This piece opens an actuator's return line when supply pressure arrives, by pushing a ball off its seat. When pressure dies, a spring pushes it back.

All distances are from the floor of its 8.5 mm bore, where supply oil enters at 0 to 41 bar. The other side is at return pressure. The valve seat's near face is at 16.7 mm, with a 3.2 mm hole through it. The near side of the seated ball is at 25.74 mm, and the ball can lift 0.77 mm. The spring bears on the seat's face: 7.5 mm outside, 5.3 mm inside, 11.5 mm long as fitted, 51 N at rest and 11.2 N/mm.

The ball must be free at rest, fully lifted by 15 bar, and seated again before pressure falls to 7 bar. Seal drag must be low; the stock O-ring is 6 mm bore, 1.5 mm cord. Mineral oil, -54 to +82 °C, 300 pieces yearly.

Supply pressure acts on the full bore, 56.7 mm². Movement therefore starts at 51 / 56.7, or 9 bar. The pin first closes a 0.4 mm gap and then lifts the ball, 1.17 mm in all, at 64 N or 11.3 bar. Seal drag adds to that, and lowers the closing pressure; both must be tested against the limits.

The head is 8.44 mm by 5.2 mm long, so its inner face meets the spring. Its groove is 5.85 mm across and squeezes the cord by only 12%, for little drag. A 5 mm stem guides the spring and ends in a shoulder that stops on the seat after 1.17 mm. The 1.8 mm pin leaves 5.5 mm² of the seat's hole for oil.

It is turned from 303 stainless, which machines cleanly. The pin is 9.8 mm long, so it is turned first, while the bar behind it is stiff.

The part in build123d (millimetres):

```python
"""Sequence plunger.

Z counts from the open mouth of the valve's hole, beyond the ball. The bore's floor is at z = 43.2, and the pin points to -Z.
"""

from math import sqrt
from build123d import *

RING_GROOVE = 2.1
CHAMBER_DEPTH = 17
SEAT_HOLE = 3.2
BALL_D = 6
PLUG_L = 12.2
PLUG_POCKET_D = 5.2
BALL_DEPTH = CHAMBER_DEPTH - sqrt(BALL_D**2 - SEAT_HOLE**2) / 2
BALL_LIFT = BALL_DEPTH - PLUG_L - sqrt(BALL_D**2 - PLUG_POCKET_D**2) / 2
SEQUENCE_BORE = 8.5
SEQUENCE_DEPTH = 43.2
SLIDER_D = 8.44
SLIDER_GROOVE_D = 5.85
SEAT_END = 26.5
PLUNGER_HEAD_L, PLUNGER_STEM_D, PLUNGER_PIN_D, PLUNGER_GAP = 5.2, 5, 1.8, 0.4
PLUNGER_TRAVEL = PLUNGER_GAP + BALL_LIFT
PLUNGER_TIP = BALL_DEPTH + BALL_D / 2 + PLUNGER_GAP


def half_section(points, plane=Plane.XZ):
    """Half the section of a round piece, from (diameter, length) points."""
    with BuildSketch(plane) as section:
        Polygon(*[(d / 2, z) for d, z in points], align=None)
    return section.sketch


def ring_section(inner, outer, start, end, plane=Plane.XZ):
    return half_section([(inner, start), (outer, start), (outer, end), (inner, end)], plane)


def cut_groove(d0, d1, middle, width, plane=Plane.XZ):
    revolve(ring_section(d0, d1, middle - width / 2, middle + width / 2, plane), Axis(plane.origin, plane.y_dir), mode=Mode.SUBTRACT)


PLUNGER_NECK, PLUNGER_RING_AT = SEQUENCE_DEPTH - PLUNGER_HEAD_L, SEQUENCE_DEPTH - PLUNGER_HEAD_L / 2
PLUNGER_OUTLINE = [(PLUNGER_PIN_D, PLUNGER_TIP), (PLUNGER_PIN_D, SEAT_END + PLUNGER_TRAVEL), (PLUNGER_STEM_D, SEAT_END + PLUNGER_TRAVEL), (PLUNGER_STEM_D, PLUNGER_NECK),
                   (SLIDER_D, PLUNGER_NECK), (SLIDER_D, SEQUENCE_DEPTH - 0.6), (SLIDER_D - 1.2, SEQUENCE_DEPTH)]

with BuildPart() as plunger:
    revolve(half_section([(0, PLUNGER_TIP), *PLUNGER_OUTLINE, (0, SEQUENCE_DEPTH)]), Axis.Z)
    cut_groove(SLIDER_GROOVE_D, SEQUENCE_BORE, PLUNGER_RING_AT, RING_GROOVE)

result = plunger.part
```
